Electric leads must pass from flooded bays into the dry room of a small underwater vehicle. This fitting carries one lead through the bulkhead and is filled with epoxy round it.

Datum: the wet-side sealing face.

1. Leads are round, 3 or 4 mm.
2. The face seat is 16 mm across with a 10.5 mm hole. An O-ring 10 × 1.5 lies in its recess, 13.8 mm across and 1.2 mm deep.
3. A hexagonal pocket, 17.3 mm across flats, surrounds the seat and must stop the fitting turning.
4. On the dry side an M10 × 1.5 nut, 5 mm thick, bears 10 mm behind the datum.
5. Fitting and lead together must pass a 21 mm hole.
6. Water pressure is 1 bar, from the wet side.
7. Eighty are needed each year.

Eighty small sealing parts a year suit a lathe and hexagon bar: the bar's own flats, 17 mm across, fit the pocket with no milling. Across the corners they measure 19.6 mm, so the fitting passes the 21 mm hole with its lead attached.

The stud is 17 mm long, enough for 10 mm of wall, the 5 mm nut and 2 mm over. Its first 5 mm are plain, which keeps thread away from the O-ring. Sealing face, stud and bore are cut in one chucking, so the face is square to the stud.

A 4.5 mm bore takes either lead. On the wet side it opens into a cup 8 mm across and 6 mm deep, which leaves 2 mm of epoxy round the thicker lead. Water pressure pushes that plug against the cup's floor, not out of it. The material is 6061-T6 aluminium, anodised against river water.

The part in CadQuery (millimetres):

```python
"""Penetrator."""

import math

import cadquery as cq

GLAND_D = 10
GLAND_L = 17
GLAND_HEX = 17
GLAND_HEAD = 8
GLAND_BORE, CUP_D, CUP_L = 4.5, 8, 6  # the lead is potted in the cup


def gland_stud():
    """The hexagon and M10 stud that all bulkhead fittings share; the head bears on z = 0."""
    cone = cq.Solid.makeCone(GLAND_HEX / 2 + GLAND_HEAD - 0.5, GLAND_HEX / 2 - 0.5, GLAND_HEAD)
    stud = cq.Workplane("XY").circle(GLAND_D / 2).extrude(-GLAND_L)
    return (
        cq.Workplane("XY")
        .polygon(6, GLAND_HEX / math.cos(math.pi / 6))
        .extrude(GLAND_HEAD)
        .intersect(cq.Workplane(obj=cone))
        .union(stud)
        .faces("<Z")
        .edges()
        .chamfer(1)
    )


penetrator = (
    gland_stud()
    .faces(">Z")
    .workplane(origin=(0, 0, GLAND_HEAD))
    .cboreHole(GLAND_BORE, CUP_D, CUP_L)
)

result = penetrator
```
